On top of a robot's stand, a cable plug must be covered and a hose fitting held by the same cover, 300 times a year. With the arm's axis as datum and the deck as z = 0, the plug lies along x at y = 0, z = 37. It is 28 mm thick where it enters the cover, and its 36 mm nut stays outside, toward the arm. The plug is already mated when the cover goes on.

Cables and two air tubes rise through a 60 mm hole at (-184.5, 20). The M40 hose fitting points to the front at x = -200, z = 33, with a lock nut 46 mm across flats inside. The deck has M5 threads at x = -240.5 and -128.5, y = -50.5 and 90.5, starting 2 mm below its surface. The arm's foot ends at x = -117.5. The hose tugs at the fitting as the arm moves.

The cover has to come down over a mated plug, so the plug's opening is an arch that runs open to the lower rim, 30 mm wide at the plug. The arch widens slightly toward the rim, so a plain two-part mould can form it without a slide. The round hole for the fitting would need one, and is drilled afterwards. That keeps the mould simple enough for 300 a year.

It is moulded in ABS with 3 mm walls and 1° of draft. At 131 × 160 × 65 mm it clears the arm's foot by 1.5 mm and leaves room inside for the fitting's nut.

Four hollow bosses stand in the corners. Each M5 × 16 screw sinks down a well to a seat 4 mm above the deck, so it clamps close to the steel and does not squeeze a tall plastic post. Ten millimetres of thread remain for the plate below.

The inner corners are rounded to 6 mm, so that boss and corner run together. With the 5 mm that an even wall would give, each boss would stop 0.12 mm short of the corner at the rim, and leave a pocket 3.4 mm deep that is too thin for mould steel.

The model, in build123d:

```python
"""Cable box. Covers the base's plug, and joins the hose to the stand."""

from dataclasses import dataclass
from math import radians, sin, tan
from types import SimpleNamespace as Sizes
from build123d import *

SHOULDER_HEIGHT = 230  # the arm's shoulder joint above its mounting face
JOINT_GAP = 1
CLEARANCE = {2.5: 2.9, 3: 3.4, 4: 4.5, 5: 5.5, 6: 6.6, 8: 9, 10: 11, 12: 13.5}
END_FLOAT = 0.2
EDGE = 0.5  # lead-in on turned corners
PIN_GAP = 0.5
BOARD_T = 1.6


def rear_set(**sizes):
    """What stands behind a motor, with its levels above the rear plate's floor."""
    r = Sizes(**{"clutch": None, **sizes})
    r.guard = r.well[1]
    r.board_lift = r.guard + r.post
    r.z_tube_bearing = r.hub.end - 1 - r.tube_bearing[2]
    if c := r.clutch:
        c.z_catch = r.hub.flange[1] + c.lining
        c.z_ring = c.z_catch + r.catch_t + c.lining
        c.z_wave = c.z_ring + c.ring_t
        c.z_shim = c.z_wave + c.wave_height
        c.z_clip = c.z_shim + c.shim[1] + c.ring_t
        r.pin_top = c.z_catch - PIN_GAP
        r.stroke = r.guard - r.pin_top
    return r


DISC_BRAKE = Sizes(d=110, bore=58, height=14.5, magnet=8, plate=2, disc=(88, 2.5), gap=0.1, hub_play=0.1, pcd=100, screws=4, screw=(4, 14), lead_z=11, grams=(700, 45))
DISC_BRAKE.z_disc = DISC_BRAKE.height - DISC_BRAKE.plate - DISC_BRAKE.gap - DISC_BRAKE.disc[1]
LARGE = rear_set(
    name="Large", journal=35, seat=34, core=40, collar=44, shaft_bore=26, shaft_tail=8, bearing=(35, 55, 10), bearing_type="6907-2RS", seal=(35, 47, 7), lip=2, boss_wall=4, boss_gap=1,
    tube=(25, 2), tube_seal=(25, 35, 4), tube_bearing=(25, 37, 7), tube_bearing_type="6805-2RS",
    plate_d=142, plate_pilot=115, plate_rim=16, plate_spigot=3, well=(DISC_BRAKE.d, DISC_BRAKE.magnet), plate_screw=(4, 35), plate_screw_angles=(15, 105, 225, 315),
    post_r=65, posts=6, post_thread=4, post_hex=7, post=15, board_d=142, board_hole=26, rack_lift=15,
    hub=Sizes(nose=41, d=54, flange=(0.5, 13.5), sleeve=42, flats=44, end=17), brake_ohms=115, board_notch=(8, 55.5),
    ring_skirt=15, ring_top=19.5, motor_ring=(38, 52), output_ring_d=36,
    # Blind-mate connectors between the rear plate and the board; each pin's place across, and its hole in the board
    plugs=[Sizes(name="motor", rating="3 poles, 60 A", angle=60, r=66, w=21, t=8, corner=4, nose=6, pins=((-6.5, 2.7), (0, 2.7), (6.5, 2.7)))], lead_way=(12, 38, 7),
    # Leads: 48 V and 0 V of 6 mm2 and the control cable, their lanes, their sockets toward the shaft, the wrists and the stub, and the motor's of 4 mm2
    wires=(4, 4, 3), guard_bore=12, bend=12.5, lanes=(4, 0, -3.5), socket_z=6, socket_r=48, socket_angles=(240, 240, 240), socket_ys=(3.6, -3.6, -15), outlet_ys=(19.5, 14.5, -15),
    stub_pads=((52, 2.6), (52, -4.6), (52, -16)), motor_lead=3.4, brake_socket=(-59.5, 17))
RACK = Sizes(t=1.5, hole=30, ring=62, arm=10, tie_hole=3.2, tie_span=15, tie_r=22, tie=(2.5, 1))


def drive(**sizes):
    """One size of gear and motor, with the levels at which its parts stand."""
    g = Sizes(**{"flange": sizes["name"] + " output flange", "inset": 0, "overhang": 0, "spline_screw": None, **sizes})
    r = g.rear
    g.z_gear = g.bearing_w + g.gear_length
    g.z_spline = g.z_gear - g.spline_w - END_FLOAT * bool(g.inset)
    g.z_cam = g.z_gear - 1 - g.cam_w
    g.z_web = g.z_gear - g.inset
    g.z_spacer = g.z_web if g.inset else g.z_spline
    g.z_can = g.z_web + g.web_t
    g.z_bearing = g.z_gear + r.seal[2] + r.lip
    g.bearing_boss = (r.bearing[1] + 2 * r.boss_wall, g.z_bearing + r.bearing[2])
    g.z_stator = g.bearing_boss[1] + 1 - g.overhang
    g.z_rear_bearing = g.z_stator + g.stator[2] + 1
    g.z_plate = g.z_rear_bearing + r.bearing[2] + r.lip
    g.z_can_end = g.z_plate - r.plate_rim
    g.z_board = g.z_plate + r.board_lift
    g.flange_t = g.socket + JOINT_GAP
    g.ring_w = g.socket + 0.8
    return g


SIZE_45 = drive(
    name="Size 45", rear=LARGE, ratio=160, rated=750, peak=1120, motor="1500 W, 6 Nm rated, 9 Nm peak, 3200 rpm with field weakening", brake=9,
    d=160, pcd=140, screw=(8, 90), screw_seat=12, bearing_w=22, race_d=112, cup_d=114.3, gear_length=57, spline_d=155, spline_pcd=140, spline_w=19, cam_w=17, boss=(72, 14),
    spacer_bore=122, web_t=10, web_bore=124, keeper=(6, 80), keeper_seat=8, stack_dowel=(4, 40), spacer_dowel=(4, 10),
    hub_pilot=36, hub_pcd=54, hub_screw=(12, 45), hub_dowel=(4, 30), hub_dowel_r=31, hub_t=9, recess_d=100, spigot=140, socket=17, rim_thread=6, rim_screws=14, dowel=(10, 16), dowel_r=61, ring_t=2,
    stator=(115, 80, 54), end_turns=7, overhang=14, can_flange=(160, 14), can_waist=128,
    grams=dict(spline=1100, cup=480, cam=880, outer=1500, inner=1320, stator=1390, rotor=800))
SIZE_32 = drive(
    name="Size 32", rear=LARGE, ratio=100, rated=280, peak=430, motor="900 W, 3.5 Nm rated, 5.8 Nm peak", brake=5.5,
    d=138, pcd=125, screw=(5, 65), screw_seat=11, bearing_w=20, race_d=96, cup_d=82, gear_length=42, spline_d=110, spline_pcd=100, spline_w=14, cam_w=13, boss=(52, 10), inset=4, spline_screw=(5, 20),
    spacer_bore=112, rib=(88, 8), web_t=8, web_bore=110, keeper=(5, 55), keeper_seat=10, stack_dowel=(4, 20), spacer_dowel=(4, 10),
    hub_pilot=26, hub_pcd=40, hub_screw=(8, 35), hub_dowel=(3, 28), hub_dowel_r=22.5, hub_t=7, recess_d=92, spigot=126, socket=15, rim_thread=5, rim_screws=14, dowel=(8, 16), dowel_r=55, ring_t=2,
    stator=(115, 80, 40), end_turns=7, can_flange=(138, 16), can_waist=125,
    grams=dict(spline=400, cup=175, cam=330, outer=1050, inner=930, stator=1000, rotor=650))
BASE_DRIVE = Sizes(flange="Base output flange", rear=SIZE_45.rear, z_board=SIZE_45.z_board, spigot=170, brake=SIZE_32.brake)
LARGE_LID = Sizes(name="Large lid", d=192, wall=5, height=22, top=4, edge=10, lip=(2.5, 5), cord=2, rear=LARGE, screw=(4, 10))
SOCKET_FLOOR = 10


def housing(lid_post, **sizes):
    """A T housing: its barrel holds a drive, and its stub, `reach` from the axis and `front` from the front face, takes a tube end or the next drive's flange."""
    h = Sizes(**{"nose": None, "end": None, "takes": None, "window": False, "lid_post": lid_post, **sizes})
    r = h.drive.rear
    h.d, h.wall = h.lid.d, h.lid.wall
    h.z_lid_post = h.drive.z_board + BOARD_T + (r.rack_lift + RACK.t if r.rack_lift else 0)
    h.length = h.z_lid_post + lid_post + h.lid.top - h.lid.height
    return h


BASE_HOUSING = housing(name="Base housing", drive=BASE_DRIVE, lid=LARGE_LID, lid_post=8, front=87, reach=118, stub=162, neck=104, takes=SIZE_45, rim_screw=20)
BASE = Sizes(foot=(235, 16), lower_d=191, upper_d=186, wall=6, floor=SOCKET_FLOOR, neck=104, foot_bore=165, pcd=212, screw=(10, 30), screws=6, dowel=(8, 20), rim_screw=16,
             takes=BASE_DRIVE, socket_z=40, socket_flat=(34, 2.5), socket_thread=(24, 1.5))
BASE.height = SHOULDER_HEIGHT - BASE_HOUSING.front - JOINT_GAP
SHEET = 2
STAND = Sizes(left=-292, right=772, height=1200, depth=300, slope=238, corner=14, strip=212, strip_return=18, seam=3)
TOP_PLATE = Sizes(left=-270, right=125, depth=260, t=25, corner=10, cable_hole=60, middle_hole=150, seat=(240, 1), studs=(224, 232), stud=8)
CABLE_BOX = Sizes(left=-250, right=-119, front=-60, back=100, height=65, wall=3, draft=1, corner=8, inner_corner=6, boss=15, screw=(5, 16), screw_seat=4, fitting_x=-200, fitting_hole=40, slot=30)
DECK = STAND.height - SHEET  # the top plate's face
SEAT_Z = DECK - TOP_PLATE.seat[1]  # the arm stands here
CABLE_HOLE_AT = ((CABLE_BOX.left + CABLE_BOX.right) / 2, (CABLE_BOX.front + CABLE_BOX.back) / 2)


def contour(corners, edge=EDGE):
    """A turned section from its corners (diameter, z) or (diameter, z, radius). Square outside corners get a lead-in. Gives (start, end, arc centre or None) in radius and z."""
    points = [Vector(c[0] / 2, c[1]) for c in corners]
    area = sum(a.cross(b).Z for a, b in zip(points, points[1:] + points[:1]))
    nodes = []
    for i, p in enumerate(points):
        back, on = points[i - 1] - p, points[(i + 1) % len(points)] - p
        u, v = back.normalized(), on.normalized()
        if len(corners[i]) > 2 and corners[i][2]:
            half = radians(u.get_angle(v)) / 2
            run = corners[i][2] / tan(half)
            nodes += [(p + u * run, p + (u + v).normalized() * (corners[i][2] / sin(half))), (p + v * run, None)]
        elif len(corners[i]) == 2 and p.X > 0 and abs(u.dot(v)) < 1e-6 and v.cross(u).Z * area > 0 and min(back.length, on.length) > 0.6:
            run = min(edge, 0.3 * min(back.length, on.length))
            nodes += [(p + u * run, None), (p + v * run, None)]
        else:
            nodes.append((p, None))
    return [(a, b, centre) for (a, centre), (b, _) in zip(nodes, nodes[1:] + nodes[:1])]


def section(corners, edge=EDGE):
    """The face of a turned section, in the XZ plane."""
    edges = [Edge.make_three_point_arc(a, c + ((a + b) / 2 - c).normalized() * (a - c).length, b) if c else Edge.make_line(a, b) for a, b, c in contour(corners, edge)]
    return Plane.XZ * Face(Wire(edges))


@dataclass
class Holes:
    """Like holes. Each spot is a mouth, with its z pointing out of the metal."""
    spots: list
    d: float
    depth: float
    through: bool = False
    thread: float = 0
    thread_depth: float = 0
    pitch: float = 0
    sink: float = 0
    counterbore: tuple = None
    reamed: bool = False


def drill(holes):
    """Cuts holes in the part that is being built."""
    for h in holes:
        above = 1 if h.sink else 0.2
        steps = [(0, -h.depth)] if h.through else [(h.d, -h.depth), (0, -h.depth - 0.3 * h.d)]
        if h.thread:
            steps = [(h.thread, -h.thread_depth)] + [(h.d, -h.thread_depth)] * (not h.through) + steps
        else:
            steps = [(h.d, -h.depth)] * h.through + steps
        if h.sink:
            steps = [(h.sink + 2 * above, above), (h.d, -(h.sink - h.d) / 2)] + steps
        if h.counterbore:
            steps = [(h.counterbore[0], -h.counterbore[1]), (h.d, -h.counterbore[1])] + steps
        with Locations(*h.spots):
            add(Solid.revolve(section([(*s, 0) for s in [(0, above), *[(steps[0][0], above)] * (not h.sink), *steps]]), 360, Axis.Z), mode=Mode.SUBTRACT)


def corners_of(width, height, x=0, y=0):
    return [(x + i * width / 2, y + k * height / 2) for i in (-1, 1) for k in (-1, 1)]


def cable_box_corners(c=CABLE_BOX):
    return corners_of(c.right - c.left - c.boss - 4, c.back - c.front - c.boss - 4, *CABLE_HOLE_AT)


HARNESS_Z = SEAT_Z + BASE.socket_z


def cable_box_holes(c=CABLE_BOX):
    """For the hose fitting."""
    return [Holes([Pos(c.fitting_x, c.front) * Rot(-c.draft, 0, 0) * Pos(0, 0, HARNESS_Z - STAND.height - 4) * Rot(90, 0, 0)], c.fitting_hole + 0.5, c.wall + 0.5, True)]


def plug_arch(c=CABLE_BOX):
    """Open to the rim, so that the box comes down over the mated plug."""
    z = HARNESS_Z - STAND.height
    foot = c.slot / 2 + z * tan(radians(3 * c.draft))
    with BuildPart() as arch:
        with BuildSketch(Plane.YZ.offset(c.right + 1)):
            with BuildLine():
                crown = CenterArc((0, z), c.slot / 2, 3 * c.draft, 180 - 6 * c.draft)
                Polyline(crown @ 1, (-foot, -1), (foot, -1), crown @ 0)
            make_face()
        extrude(amount=-3 * c.wall)
    return arch.part


drilled = True
arched = True
c = CABLE_BOX

size = (c.right - c.left, c.back - c.front)
with BuildPart() as box:
    with BuildSketch():
        with Locations(CABLE_HOLE_AT):
            RectangleRounded(*size, c.corner)
    extrude(amount=c.height, taper=c.draft)
    fillet(box.edges().group_by(Axis.Z)[-1], 2)
    with BuildSketch():
        with Locations(CABLE_HOLE_AT):
            RectangleRounded(size[0] - 2 * c.wall, size[1] - 2 * c.wall, c.inner_corner)  # round enough to run into the bosses
    extrude(amount=c.height - c.wall, taper=c.draft, mode=Mode.SUBTRACT)
    fillet(box.edges().filter_by_position(Axis.Z, c.height - c.wall - 0.1, c.height - c.wall + 0.1), c.wall / 2)
    with Locations(*[Pos(x, y, 0) for x, y in cable_box_corners()]):
        widening = c.height * tan(radians(c.draft))
        Cone(c.boss / 2 - 0.5, c.boss / 2 - 0.5 + widening, c.height - 2, align=(Align.CENTER, Align.CENTER, Align.MIN))
        Cylinder(CLEARANCE[c.screw[0]] / 2, 2 * c.height, mode=Mode.SUBTRACT)
        with Locations((0, 0, c.screw_seat)):
            Cone(4.7, 4.7 + widening, c.height, align=(Align.CENTER, Align.CENTER, Align.MIN), mode=Mode.SUBTRACT)
    if arched:
        add(plug_arch(), mode=Mode.SUBTRACT)
    drill(cable_box_holes() * drilled)

result = box.part
```
